- Carries one wheel's gearmotor and hub bearing, and closes the hole in a mower's side wall.
- Datum: the wheel's inner face, on the axle; plus is outward.
- Gearbox: 36 mm diameter, face at -32, pilot 18 mm, four M3 holes on a 26 mm circle.
- Bearing, 35 mm outside, from -11 to -1. The gearbox already locates the shaft lengthwise.
- Shaft seal, 35 mm outside, from 0 to 7.
- Wall: pad face at -17 with a 40 mm hole and a 1.5 mm gasket. Four bosses at -15.8, on a 61 mm circle, take 4.8 mm screws.
- The wheel's boss begins at 9; its ribs leave a 46 mm circle free.
- Loads: 60 N on the wheel at +13.5; 4.5 N·m peak torque.
- Hosed and muddy, -10 to 50 °C. 80,000 a year.

Bearing and gearbox sit on one shaft, so their seats must share an axis closely. A moulded bore alone will not hold that. The cover is moulded in PBT-GF30, which hardly swells in the wet, and the 35.02 mm seat and 18.02 mm pilot are then bored in one set-up.

Bearing and seal share one straight bore. Its floor lies at -11.5, half a millimetre behind the bearing, so the outer ring floats and does not fight the gearbox's own bearing.

A 39.5 mm spigot enters the wall. The 3.8 mm flange lands on the bosses at -15.8, which leaves the gasket 1.2 mm: squeezed by a fifth, whatever the screws' torque. At 4.5 N·m each of the four screws takes 4.5 / 0.0305 / 4 = 37 N sideways.

The floor against the gearbox is 3 mm thick. The nose ends at 8, 1 mm short of the wheel's boss, and tapers to about 41 mm across to stay clear of the ribs.

The model, in CadQuery:

```python
"""Motor end cover."""

import cadquery as cq

DRAFT = 1
BIG_CLEAR = 5.3
WALL = 3
PAD_R = 24.5
PAD_HOLE_R = 20
PAD_SCREW_R = 30.5
GEAR_FACE = -32
GEAR_BOSS = 18
MOTOR_SCREW_R = 13
BEARING_AT, BEARING, SEAL_AT, SEAL = -11, (17, 35, 10), 0, (20, 35, 7)  # 6003 and a 20 x 35 x 7 lip seal
BEARING_SEAT = BEARING[1] + 0.02
GEAR_PILOT = GEAR_BOSS + 0.02
BEARING_FLOOR = BEARING_AT - 0.5  # the outer ring floats: the gearbox's own bearing locates the hub
FLANGE_FACE = -15.8
FLANGE_T = 3.8


def lobed(radius, spot_radius, lobe, neck):
    """A drafted disc with four round ears, each on an arm whose root is neck wide."""
    base = cq.Workplane("XY", origin=(0, 0, FLANGE_FACE))
    tip = spot_radius + lobe
    outline = (
        cq.Sketch()
        .polygon([(0, -neck / 2), (tip, -lobe), (tip, lobe), (0, neck / 2), (0, -neck / 2)])
        .vertices(">X")
        .fillet(lobe - 0.5)
    )
    ear = base.placeSketch(outline).extrude(FLANGE_T, taper=DRAFT)
    body = base.circle(radius).extrude(FLANGE_T, taper=DRAFT)
    for angle in (45, 135, 225, 315):
        body = body.union(ear.rotate((0, 0, 0), (0, 0, 1), angle))
    return body


COVER_TOP = SEAL_AT + SEAL[2] + 1

spigot, floor = PAD_HOLE_R - 0.25, GEAR_FACE + WALL
seat, pilot, heads = BEARING_SEAT / 2, GEAR_PILOT / 2, MOTOR_SCREW_R + 3.1

cover = (
    cq.Workplane("XZ")
    .polyline([
        (pilot, GEAR_FACE),
        (spigot - 0.9, GEAR_FACE),
        (spigot - 0.2, GEAR_FACE + 1),
        (spigot, FLANGE_FACE),
        (seat + 3.2, FLANGE_FACE),
        (seat + 2.8, COVER_TOP),
        (seat + 0.35, COVER_TOP),
        (seat, COVER_TOP - 1),
        (seat, BEARING_FLOOR),
        (heads + 0.2, BEARING_FLOOR),
        (heads, floor),
        (pilot, floor),
    ])
    .close()
    .revolve(360, (0, 0), (0, 1))
)

flange = lobed(PAD_R + 0.5, PAD_SCREW_R, 6, 30).cut(
    cq.Workplane("XY", origin=(0, 0, FLANGE_FACE)).circle(SEAL[1] / 2 + 1).extrude(COVER_TOP - FLANGE_FACE)
)

motor_screws = (
    cq.Workplane("XY", origin=(0, 0, GEAR_FACE))
    .polarArray(MOTOR_SCREW_R, 0, 360, 4)
    .circle(3.4 / 2)
    .extrude(WALL)
)
pad_screws = (
    cq.Workplane("XY", origin=(0, 0, FLANGE_FACE))
    .polarArray(PAD_SCREW_R, 45, 360, 4)
    .circle(BIG_CLEAR / 2)
    .extrude(FLANGE_T)
)

result = cover.union(flange).cut(motor_screws).cut(pad_screws)
```
